- Holds the front roller of a floor robot and swivels freely, so that the roller follows every turn.
- Heights from the floor; radii from the swivel axis.
- Roller: barrel shape, 20 mm in diameter, 17.6 mm wide, on a steel axle 3 mm thick and 28 mm long.
- Well in the chassis: 39 mm in diameter, with a flat roof at 26.5 mm that takes the weight.
- Swivel stem: steel, 3.96 mm, hanging through a bore in the roof, which narrows from 4.36 mm at its top to 4.12 mm at the well, down to 20.9 mm.
- Load: 27 N if the whole robot leans on it.
- Hair, grit, wet floors; low sills pass underneath.
- 150,000 a year.

The roller must trail to steer itself. I set its axle 7 mm behind the stem; its rear edge then swings at about 17 mm, inside a fork of 18 mm radius, which clears the well by 1.5 mm. A round fork fills the well at every angle and leaves hair little room to enter.

Moulded ABS is enough. The trail turns 27 N into 190 N mm at the stem. Over about 5.2 mm of grip that makes a peak of 6 × 190/(3.96 × 5.2²), about 11 MPa, in the bore. A boss 8 mm wide at the top bears on the well's roof, so the stem does not carry the weight.

The axle's seats are 2.95 mm, a press fit, and grip 4.8 mm at each end. The roller has 0.4 mm free on each side at the fork's lower edge, 0.27 mm at the top of its end faces, where the draft has narrowed the slot, and 0.6 mm above.

The fork is hollowed from above to even out its walls. The mould parts at the top, and two side pins form the axle's seats. The lower edge is rounded and stands 5.5 mm above the floor.

The model, in CadQuery:

```python
"""Caster fork."""

import math
import cadquery as cq

WALL = 1.8
DRAFT = 0.6  # degrees
CASTER_WELL = 39
CASTER_TRAIL = 7
CASTER_R = 10
CASTER_ROOF = 26.5


def block(x0, x1, y, z0, height, draft):
    """A block from x0 to x1 and -y to y, true to size at z0 and narrowing by the draft."""
    return (
        cq.Workplane("XY", origin=((x0 + x1) / 2, 0, z0))
        .rect(x1 - x0, 2 * y)
        .extrude(height, taper=draft)
    )


def hollow(radius, x, y, z0, z1, draft=1):
    """A round pocket narrowing from z0 down to z1, around a core that ends at x and +-y."""
    grow = (z0 - z1) * math.tan(math.radians(draft))
    core = block(-30, x + grow, y + grow, z1, z0 - z1, draft)
    return (
        cq.Workplane("XY", origin=(0, 0, z0))
        .circle(radius)
        .extrude(z1 - z0, taper=draft)
        .cut(core)
    )


KNURL_SEAT = 2.95

r, low, roof = CASTER_WELL / 2 - 1.5, 5.5, 2 * CASTER_R + 0.6
step = CASTER_R + 3.3

fork = (
    cq.Workplane("XZ")
    .moveTo(0, low)
    .lineTo(r - 4.5, low)
    .threePointArc((r - 1.5, low + 1.3), (r - 0.2, low + 4.5))
    .lineTo(r, roof + WALL)
    .lineTo(0, roof + WALL)
    .close()
    .revolve(360, (0, 0, 0), (0, 1, 0))
)

fork = fork.cut(hollow(r - WALL, 6, 11.2, roof + WALL, step))
fork = fork.cut(
    hollow(r - WALL - 0.4, 6.4, 11.6, step, low + 3).intersect(
        block(-3.5, 30, 30, step, low + 3 - step, 1)
    )
)

# the wheel's slot
slot_end = CASTER_R + 1.2 - CASTER_TRAIL
slot = (
    cq.Sketch()
    .push([((slot_end - 30) / 2, 0)])
    .rect(slot_end + 30, 2 * 9.2)
    .reset()
    .vertices()
    .fillet(2)
)
fork = fork.cut(
    cq.Workplane("XY", origin=(0, 0, low)).placeSketch(slot).extrude(roof - low, taper=DRAFT)
)

# leave ribs under its nose
fork = fork.cut(
    cq.Workplane("XY", origin=(0, 0, low))
    .pushPoints([((6 + r) / 2, y) for y in (-7.5, -2.5, 2.5, 7.5)])
    .rect(r - 6, 0.8)
    .extrude(0.4)
)

fork = fork.union(
    cq.Workplane("XY", origin=(0, 0, roof + WALL))
    .circle(8 / 2)
    .extrude(CASTER_ROOF - 0.05 - roof - WALL, taper=1)
)

# a plain bore with a lead-in
fork = fork.faces(">Z").workplane(origin=(0, 0, 0)).cskHole(3.9, 3.9 + 2 * 0.3, 90)

fork = fork.cut(
    cq.Workplane("XZ")
    .center(-CASTER_TRAIL, CASTER_R)
    .circle(KNURL_SEAT / 2)
    .extrude(r, both=True)
)

result = fork
```
